Between a chiller's bath cover and the steel deck on which it is screwed, this part keeps vapour and splashes away from the electrics that stand on the same deck. Measured from their common middle, the cover is 164 x 236 mm with 8 mm corners, the deck's opening is 132 x 204 mm with 10 mm corners, and six screws at x = ±74 and y = −100, 0 and 100 mm pass through steel spacers, 7 mm across, that hold the two sheets 1.6 mm apart. The bath is not under pressure, it holds water, glycol or ethanol, its parts must bear −30 to 80 °C, the sheets are not perfectly flat, and 2,000 are needed a year.

The spacers fix the gap at 1.6 mm, so the seal only has to fill it, even where the sheets are uneven. I use closed-cell EPDM foam, which is soft enough for sheet metal, does not soak up liquid and bears water, glycol and ethanol from −30 to 80 °C. It is 2.5 mm thick when free and is squeezed by 0.9 mm, or 36%. The spacers carry the screws' force, so tightening cannot crush it further.

The band is 16 mm wide and covers the whole overlap of cover and deck. That leaves no open slot round the inner edge where condensate could collect. The spacers pass through holes of 7.2 mm in the middle of the band, with (16 − 7.2) / 2 = 4.4 mm of foam on either side.

A steel-rule die cuts the ring in one piece, so there are no joints at the corners to leak.

CAD program (CadQuery, mm):

```python
"""Cover gasket."""

import cadquery as cq

GASKET, LIMITER_D = 2.5, 7  # closed-cell foam, free; the screws clamp through spacers
COVER_W, COVER_D, COVER_LAP = 164, 236, 16

COVER_SCREWS = [(x, y) for x in (-74, 74) for y in (-100, 0, 100)]
width = COVER_W
depth = COVER_D
corner = 8
band = COVER_LAP
thickness = GASKET
holes = COVER_SCREWS

opening = (
    cq.Workplane("XY")
    .rect(width - 2 * band, depth - 2 * band)
    .extrude(thickness)
    .edges("|Z")
    .fillet(max(corner - band, 10))
)

seal = (
    cq.Workplane("XY")
    .rect(width, depth)
    .extrude(thickness)
    .edges("|Z")
    .fillet(corner)
    .cut(opening)
)

limiters = (
    cq.Workplane("XY")
    .pushPoints(holes)
    .circle(LIMITER_D / 2 + 0.1)
    .extrude(thickness)
)

result = seal.cut(limiters)
```
